On an elliptical trainer, the pedal's pivot tube is carried above a roller arm by a pair of these, one on each flank of the arm. The arm is a round steel tube of 38 mm, and the pivot tube, 32 mm outside and 116 mm long, crosses it at right angles with its axis 48 mm above the arm's axis. The pivot presses down with up to 1,846 N and is pushed fore and aft with about 270 N, at every stride, and one flank may have to take nearly all of it; with four to a machine, 8,000 are needed a year.

A flat plate against each flank of the arm carries the load straight down in its own plane. I use 4 mm S235, laser-cut. Round the 32.2 mm hole the plate has a 23 mm radius, which leaves a ring about 7 mm wide. If one cheek took the whole 1,846 N, the two sides of that ring, 55 mm² together, would see 34 MPa.

Toward the arm the plate widens to 70 mm, which spreads the load along the tube and gives a long weld. Its straight lower edge lies 8 mm below the arm's axis. There the round tube has curved away from the plate by only 1.8 mm, so a fillet weld along the edge bridges the gap easily.

The hole is 0.2 mm larger than the pivot tube, which can then be pushed through both cheeks and welded in line.

CAD program (CadQuery, mm):

```python
"""Hub cheek, lying flat: y = 0 is its lower edge, 8 mm below the arm's axis, and +Y points up to the pivot."""

from math import acos, atan2, cos, hypot, sin
import cadquery as cq

HUB_ABOVE = 48
PEDAL_HUB = (32, 116)
CHEEK_T = 4

base = 70
eye = (0, HUB_ABOVE + 8)
r = 23
hole = PEDAL_HUB[0] + 0.2
thickness = CHEEK_T

# where the straight flanks touch the round head
angle = atan2(eye[1], -base / 2) - acos(-r / hypot(base / 2, eye[1]))
touch_x = r * cos(angle)
touch_y = eye[1] + r * sin(angle)

result = (
    cq.Workplane("XY")
    .moveTo(-base / 2, 0)
    .lineTo(base / 2, 0)
    .lineTo(touch_x, touch_y)
    .threePointArc((0, eye[1] + r), (-touch_x, touch_y))
    .close()
    .extrude(thickness)
    .faces(">Z")
    .workplane(origin=(0, 0, 0))
    .pushPoints([eye])
    .hole(hole)
)
```
